Between a stainless thumb nut and a hardened stainless arm we need a washer that keeps the two from galling and wastes little of the surgeon's torque.

The nut's hub is 13 mm across and ends in a sleeve 9.06 mm in diameter and 2.5 mm long, with a 7 mm stud through it. The washer should stay on the nut when the clamp is taken apart, yet be replaceable. Below it is the arm's tail, slightly crowned, with a lengthwise slot 7.5 mm wide whose edges are rounded at 0.4 mm. The arm tilts a few degrees under load, and the sleeve must never touch it.

Thrust reaches 814 N for some minutes. Steam at 132 °C after every use. 1,500 a year, plus spares.

PPSU stands repeated steam, and a PTFE-lubricated grade keeps friction low. Plain PTFE would slide better but creep away under this thrust.

The outside is 14.5 mm, so the washer bridges the slot and bears on both sides of it. About 40 mm² is left in contact, a mean of 814 / 40 = 20 MPa. The crown concentrates that to an estimated 50 MPa, still to be tested, against a yield near 70, so it is treated as a wearing part.

The 9 mm bore is 0.06 mm tight on the sleeve: it turns with the nut and can be prised off. At 3 mm thick it stands 0.5 mm proud of the sleeve, which keeps steel off steel. The lower outer edge is rounded at 0.5 mm, so it doesn't dig in when the arm tilts. It is turned and reamed from rod.

The model, in CadQuery:

```python
"""Thrust washer."""

import cadquery as cq

WASHER_D, WASHER_T, WASHER_R = 14.5, 3, 0.5
WASHER_BORE = 9

result = (
    cq.Workplane("XY")
    .circle(WASHER_D / 2)
    .extrude(WASHER_T)
    .faces("<Z")
    .edges()
    .fillet(WASHER_R)
    .faces(">Z")
    .workplane(origin=(0, 0, 0))
    .hole(WASHER_BORE)
)
```
